- Takes the torque from a fixed stainless spindle into a roller brush, and lets the brush slide off that spindle by hand.
- Datum: the end of the brush's core, measuring outward. The core is 50 mm outside and bored 44.5 H8 for 26 mm; a 6 mm spring pin crosses it 9 mm inside.
- The spindle ends in a hexagon, 17 mm across flats, that reaches from 11 to 27 mm. At 27 mm a 22 mm collar begins.
- Frame lengths vary, so the brush may lie 2 mm further in or out, and may lean by a degree.
- 3 N m at 430 r/min, 6 at the peak, in both directions.
- Constantly wet, with grit, and no grease.
- 200 a year.

A hexagon that slides in water without grease may seize or corrode in a metal socket, so I make this plug of acetal. It is turned from bar, and its socket is broached.

The socket is 17.3 mm across flats. Over the 14 mm of engagement, the 0.3 mm of play allows about a degree of lean. A 17.5 mm drill goes first, slightly wider than the flats, so the broach cuts only the corners. The mouth lies at 25 mm, 2 mm short of the spindle's collar, and the hexagon's floor at 8 mm, 3 mm beyond the spindle's end. The brush can therefore shift either way.

At 6 N m the hexagon's edges press with about 9 MPa, which acetal bears easily. A 40 mm boss leaves 10 mm of wall outside the corners.

The spigot is 44.44 mm across and 24 long, with a 56 mm flange against the core's end. A 6 mm cross hole takes the pin, whose pressure stays near 3 MPa.

The part in CadQuery (millimetres):

```python
"""Drive plug."""

import math
import cadquery as cq

PLATE_T = 4
B6001 = (12, 28, 8)
CORE_D = 50
CORE_L = 1180
CORE_BORE = 44.5
CORE_PIN_D = 6
CORE_PIN_IN = 9
BEAM_Y = 641
SPINDLE_HEX, SPINDLE_HEX_L, SOCKET_PLAY = 17, 16, 0.3  # the hexagon drives the brush, and lets it lean by a degree
SOCKET_SLIDE = 2  # the idle bearing locates the brush, and the hexagon takes up so much of the frame's length either way
DRIVE_Y = BEAM_Y + PLATE_T
PULLEY_Y = DRIVE_Y + 8

SPACER_L = PULLEY_Y - DRIVE_Y
JOURNAL_L = 2 * B6001[2] + SPACER_L
SPINDLE_Y = DRIVE_Y - JOURNAL_L
SPINDLE_COLLAR = 4
PLUG_SPIGOT, PLUG_FLANGE_D, PLUG_FLANGE_T = 24, 56, 4
SOCKET_D, SOCKET_L, SOCKET_DRILL_D = 40, SPINDLE_Y - SPINDLE_COLLAR - SOCKET_SLIDE - CORE_L / 2, 17.5
SOCKET_FLOOR = SOCKET_L - SPINDLE_HEX_L - 1

# z = 0 at the end of the brush's core
spigot = (
    cq.Workplane("XY")
    .circle(CORE_BORE / 2 - 0.03)
    .extrude(-PLUG_SPIGOT)
    .faces("<Z").edges().chamfer(1)
)
flange = (
    cq.Workplane("XY")
    .circle(PLUG_FLANGE_D / 2)
    .extrude(PLUG_FLANGE_T)
    .faces("<Z").edges().chamfer(0.3)
    .faces(">Z").edges().chamfer(0.5)
)
socket = cq.Workplane("XY").circle(SOCKET_D / 2).extrude(SOCKET_L)

drill_end = SOCKET_FLOOR - 3
point = drill_end - 0.3 * SOCKET_DRILL_D
drill = (
    cq.Workplane("XZ")
    .polyline([(0, point), (SOCKET_DRILL_D / 2, drill_end), (SOCKET_DRILL_D / 2, SOCKET_L), (0, SOCKET_L)])
    .close()
    .revolve(360, (0, 0), (0, 1))
)
hexagon = (
    cq.Workplane("XY", origin=(0, 0, SOCKET_FLOOR))
    .polygon(6, (SPINDLE_HEX + SOCKET_PLAY) / math.cos(math.pi / 6))
    .extrude(SOCKET_L)
)
pin = cq.Workplane("YZ", origin=(-CORE_D, 0, -CORE_PIN_IN)).circle(CORE_PIN_D / 2).extrude(2 * CORE_D)

plug = (
    spigot.union(flange)
    .union(socket)
    .cut(drill)
    .faces(">Z").edges().chamfer(1)
    .cut(hexagon)
    .cut(pin)
)

result = plug
```
